A glove box is lit from outside, through the top of its window. Design the cover that carries the lamp and keeps its glare from the operator.

Datum: the middle of the window frame's top edge; y up, z outward from the plate behind the frame.
- The frame's top face is 1120 long and runs from z 5 to 35. It is 5 mm steel and can be tapped.
- The pane's face is at z 35 and starts 43 below the edge.
- Two 1.2 mm end plates, made separately, bring the total length to 1120.
- Lamp: 230 V, 860 x 24 x 30 mm, hung from the top at z 80 on two M4 weld studs at x ±445. A third stud, at x 485, z 55, takes the earth lead. The studs are bought, and welded under the top.
- Near the right end: a snap-in switch on the front (20 mm hole, 22 deep) and a cord grip in the top (11.1 mm hole with flats 10 apart).

Reach no lower than y −130 and no further out than z 150. Indoor use.

The cover hangs on the frame and carries only a small lamp, so 1.2 mm DC01 sheet is enough; dry indoors, powder coat protects it. Three bends make it stiff along its 1118 mm.

The top lies on the frame and runs out to z 131. The front drops 70 mm, slopes inward, and turns back at y −114 as a floor under the lamp. That floor hides the lamp from the operator's eyes, while the open back lets the light through the pane. It stops at z 40, 5 mm short of the acrylic.

Four 4 mm holes in the top, at z 16 and 300 mm apart, take M3 screws into the frame's edge, so the hood comes off with a hex key. The switch hole is at x 486, y −38, beyond the lamp's end, where its terminals have room. The cord grip's hole is at x 513, z 94; its flats stop the grip from turning. All holes are cut in the flat, clear of the bends.

The lamp's two studs and the earth stud are welded on before coating, so the top needs no holes for them. Their threads and the earth stud's base are masked from the powder. The earth lead must be connected: if a live wire comes loose and touches the sheet, the fuse then blows and the hood does not stay live.

The model, in build123d:

```python
"""Lamp hood."""

from build123d import *

LENGTH = 1120
MID = LENGTH / 2
SPACER_L = 30
FRAME_T = 5
FRAME_D = SPACER_L + FRAME_T
HOOD_T, HOOD_R = 1.2, 1.5
HOOD_H, HOOD_OUT, HOOD_LIP = 114, 131, 7
HOOD_BACK = FRAME_D + 1  # the hood's ends bear on the frame if it is leant on
HOOD_BEVEL = (45, 30)
HOOD_SECTION = [(HOOD_T, HOOD_LIP), (HOOD_T, HOOD_OUT), (HOOD_BEVEL[0] - HOOD_H, HOOD_OUT),
                (-HOOD_H, HOOD_OUT - HOOD_BEVEL[1]), (-HOOD_H, HOOD_BACK + 4)]  # clear of the thickest pane
HOOD_SCREW_X = (-450, -150, 150, 450)
HOOD_SCREW_Z = 16
HOOD_HOLE = 4
SWITCH_AT = (486, -38)
SWITCH_HOLE = 20
BUSH_AT = (513, 94)
BUSH_HOLE = 11.1
BUSH_FLATS = 10
CUT = Mode.SUBTRACT

with BuildPart() as hood:
    with BuildSketch(Plane.YZ):
        with BuildLine():
            FilletPolyline(*HOOD_SECTION, radius=HOOD_R + HOOD_T)
            offset(amount=HOOD_T, side=Side.LEFT)
        make_face()
    extrude(amount=MID - HOOD_T, both=True)
    with BuildSketch(Plane.XZ):
        with Locations(BUSH_AT):
            Circle(BUSH_HOLE / 2)
            Rectangle(2 * BUSH_HOLE, BUSH_FLATS, mode=Mode.INTERSECT)
        with Locations(*[(x, HOOD_SCREW_Z) for x in HOOD_SCREW_X]):
            Circle(HOOD_HOLE / 2)
    extrude(amount=2 * HOOD_T, both=True, mode=CUT)
    with Locations((*SWITCH_AT, HOOD_OUT)):
        Cylinder(SWITCH_HOLE / 2, 3 * HOOD_T, mode=CUT)

result = hood.part
```
